Please design the removable front of a cable duct that stands upright in a cabinet. The duct is 1866.1 mm long, and the cover must stay within its ends even while being removed.

Datums are the duct's front edges, on which the cover rests, and its mid-length. The duct's sides are 65 mm apart and may each lean out by 1°. Both carry M6 screws at 0, ±450 and ±900 mm, 7.5 mm behind the front edges, on seats 1.5 mm proud. Washers are 11 mm across and toothed.

On one side, left or right, the screws can be slackened by 2 mm but stay in. On the other they stay tight, with heads 5.5 mm off the side. Cord openings start 17 mm behind the front edges; keep them clear.

The cover must hang by itself with slack screws, earth through them, and take 50 N of cords pressing outwards anywhere. Quantity: 2,000 a year, without special tools.

Only one side's screws can be worked, so one lip does the holding. It has five T slots, 20 x 7 mm, each with a 7 mm mouth. The cover goes on over the shanks and drops 7 mm, and a finger 3.8 mm wide behind each shank keeps it from falling forward. The slots are symmetrical, so the cover also fits the other side, turned end for end.

This lip reaches 14.8 mm past the front edges, 2.2 mm short of the openings. The plain lip stands 7.5 mm off the duct's side, 2 mm outside the heads, for leaning sides and coat. A length of 1840 mm leaves 13 mm at the top when the cover is lifted.

It is 1.2 mm DC01 steel, laser-cut, bent twice and powder coated, with bare metal round the slots for earthing. A 1.0 mm sheet would have 69 % of the bending strength. Even at 1.2 mm, 50 N on the top 100 mm is expected to yield a spot beside the end washer; test that first.

CAD program (FreeCAD, mm):

```python
"""Cover, upright with y up. z = 0 is its outside, 1.2 mm in front of the duct's front edges; y = 0 is its own mid-length."""

import FreeCAD as App
import Part
from FreeCAD import Vector

SHEET, CORNER_R = 1.2, 2.5  # the radius is the outside of every bend
WIDTH = 65
NUT_Z = 7.5
NUT_PITCH, NUTS = 450, 5  # the screws' nuts, in each side of the duct
THREAD = 6
FLANGE_T = 1.5
HEAD_H = 3.3
WASHER_T = 0.7
HEAD_PLAY = 2  # between the tight screws' heads and the plain lip: room for the coat and for the brake's angles
LEFT_X = -(WIDTH / 2 + FLANGE_T + SHEET)  # outside of each lip
RIGHT_X = WIDTH / 2 + FLANGE_T + WASHER_T + HEAD_H + HEAD_PLAY + SHEET
COVER_WIDTH, COVER_LENGTH = RIGHT_X - LEFT_X, 1840
RIGHT_LIP, LEFT_LIP, LIP_R = 14, 16, 1
SCREW_Z = SHEET + NUT_Z
DROP = 7  # from a slot's mouth to its seat: the cover hangs so far below the duct's mid-length
SLOT_W, SLOT_L = THREAD + 1, THREAD + 2 * DROP
HOOK_D, HOOK_Z, HOOK_SPAN = 3, 7, 1550  # holes in the right lip to hang it in the coating line
X_AXIS, Y_AXIS = Vector(1, 0, 0), Vector(0, 1, 0)


def edges_along(shape, axis):
    """The straight edges parallel to an axis."""
    return [
        e
        for e in shape.Edges
        if isinstance(e.Curve, Part.Line) and abs(e.tangentAt(e.FirstParameter).dot(axis)) > 0.999
    ]


def round_backed_block(width, height, length, radius):
    """A block along y, with its back on the XY plane and the back's long edges rounded."""
    block = Part.makeBox(width, length, height, Vector(-width / 2, -length / 2, 0))
    back_edges = [e for e in edges_along(block, Y_AXIS) if e.CenterOfMass.z < height / 2]
    return block.makeFillet(radius, back_edges)


def u_channel(width, height, length):
    """A bent U along y, with its back on the XY plane."""
    inside = round_backed_block(width - 2 * SHEET, height, length, CORNER_R - SHEET)
    inside.translate(Vector(0, 0, SHEET))
    return round_backed_block(width, height, length, CORNER_R).cut(inside)


def t_slot():
    """A cutter for a slot about the origin, with a round-cornered mouth that opens through the lip's edge."""
    mouth_z = LEFT_LIP - SCREW_Z
    neck = Part.makeBox(-LEFT_X, SLOT_W, mouth_z, Vector(LEFT_X, -SLOT_W / 2, 0))
    mouth = Part.makeBox(-LEFT_X, SLOT_L, SLOT_W, Vector(LEFT_X, -SLOT_L / 2, mouth_z))
    r = SLOT_W / 2
    c = SLOT_L / 2 - r
    outline = [
        Part.LineSegment(Vector(0, -c, r), Vector(0, c, r)),
        Part.Arc(Vector(0, c, r), Vector(0, c + r, 0), Vector(0, c, -r)),
        Part.LineSegment(Vector(0, c, -r), Vector(0, -c, -r)),
        Part.Arc(Vector(0, -c, -r), Vector(0, -c - r, 0), Vector(0, -c, r)),
    ]
    seat = Part.Face(Part.Wire([g.toShape() for g in outline])).extrude(Vector(LEFT_X, 0, 0))
    cutter = seat.multiFuse([neck, mouth]).removeSplitter()
    neck_edges = [e for e in edges_along(cutter, X_AXIS) if abs(e.CenterOfMass.y) < SLOT_W / 2 + 0.1]
    return cutter.makeFillet(LIP_R, neck_edges)


cover = u_channel(COVER_WIDTH, LEFT_LIP, COVER_LENGTH)
cover.translate(Vector((LEFT_X + RIGHT_X) / 2, 0, 0))
above_right_lip = Part.makeBox(
    2 * CORNER_R,
    COVER_LENGTH + 2,
    LEFT_LIP,
    Vector(RIGHT_X - CORNER_R, -COVER_LENGTH / 2 - 1, RIGHT_LIP),
)
cover = cover.cut(above_right_lip).removeSplitter()
lip_corners = [e for e in edges_along(cover, X_AXIS) if e.CenterOfMass.z > SCREW_Z]
cover = cover.makeFillet(LIP_R, lip_corners)

slot = t_slot()
slots = [
    slot.translated(Vector(0, (i - (NUTS - 1) / 2) * NUT_PITCH, SCREW_Z))
    for i in range(NUTS)
]
hooks = [
    Part.makeCylinder(HOOK_D / 2, RIGHT_X, Vector(0, y, HOOK_Z), X_AXIS)
    for y in (-HOOK_SPAN / 2, HOOK_SPAN / 2)
]

result = cover.cut(slots + hooks).removeSplitter()
Part.show(result)
```
